This toothed wheel drives a robot's 120 mm wide rubber belt, which has 42 inner lugs at 59.6 mm pitch, each 30 mm wide, 14 mm high, and 22 mm long at its foot and 13 mm at its tip; the belt's cord runs 4.8 mm outside the wheel's rim. From the belt's middle line, a metal hub flange lies 25 mm outboard with six M6 screws on a 116 mm circle and a 49.9 mm pilot, and a separate 180 mm guide disc lies 17 mm inboard with six more on the same circle, turned by 30°. It carries 95 Nm steadily and 150 Nm at peak, wet and full of grit without lubrication, and 40 are made a year.

Ten lugs per turn at 59.6 mm put the cord at 94.8 mm radius, so the rim is 180 mm across. I turn it from acetal, which runs against wet rubber without grease, and mill the ten pockets from the inboard face.

Each pocket is 34 mm wide for a 30 mm lug and stops at an 8 mm outer wall. That wall guides the lugs on one side and the disc does so on the other. The pockets are 16.5 mm deep, 2.5 mm more than a lug, so the belt rides on the rim and not on its lug tips. They taper inward and are about 4 mm wider than the lug on each flank, so lugs enter and leave freely.

At peak the belt pulls 1.6 kN. Even on one lug, 30 x 14 mm, that is under 4 MPa. The M6 threads are 24 mm deep, four diameters, because plastic threads are weak. The 30° offset lets them overlap in depth.

The part in CadQuery (millimetres):

```python
"""Sprocket."""

import math
import cadquery as cq

LEAD = 0.5


def polar(r, angle, centre=(0, 0)):
    return centre[0] + r * math.cos(math.radians(angle)), centre[1] + r * math.sin(math.radians(angle))


def pitch_circle(d, count, start=0, centre=(0, 0)):
    return [polar(d / 2, start + 360 * k / count, centre) for k in range(count)]


LUG_H = 14
LUG_W = 30
POCKETS = 10
SPROCKET = (485, 112, 90)
SPROCKET_T = 42
HUB_BOSS = 50
HUB_BOLTS = pitch_circle(116, 6)
POCKET_W = LUG_W + 4
SPROCKET_CHEEK_BOLTS = pitch_circle(116, 6, 30)


def make_sprocket():
    """The belt rides on the rim. Its lugs lie in the pockets, between the outer wall and the guide disc.
    z = 0 is the inboard face, 17 mm inboard of the belt's middle line; +Z points outboard."""
    r = SPROCKET[2]
    body = (
        cq.Workplane("XY")
        .circle(r)
        .extrude(SPROCKET_T)
        .faces(">Z")
        .workplane(origin=(0, 0, 0))
        .hole(HUB_BOSS)
        .faces(">Z")
        .edges(cq.selectors.RadiusNthSelector(0))
        .chamfer(LEAD)
    )

    pocket = (
        cq.Workplane("XY")
        .polyline([(r + 2, -16), (r + 2, 16), (r - LUG_H - 2.5, 9), (r - LUG_H - 2.5, -9)])
        .close()
        .extrude(POCKET_W)
        .edges("|Z and <X")
        .fillet(5.5)
    )
    for k in range(POCKETS):
        body = body.cut(pocket.rotate((0, 0, 0), (0, 0, 1), 90 + 360 * k / POCKETS))

    # Tapped holes, drawn at their major diameter.
    body = body.faces(">Z").workplane(origin=(0, 0, 0)).pushPoints(HUB_BOLTS).hole(6, 24)
    body = body.faces("<Z").workplane(origin=(0, 0, 0)).pushPoints(SPROCKET_CHEEK_BOLTS).hole(6, 24)
    return body


result = make_sprocket()
```
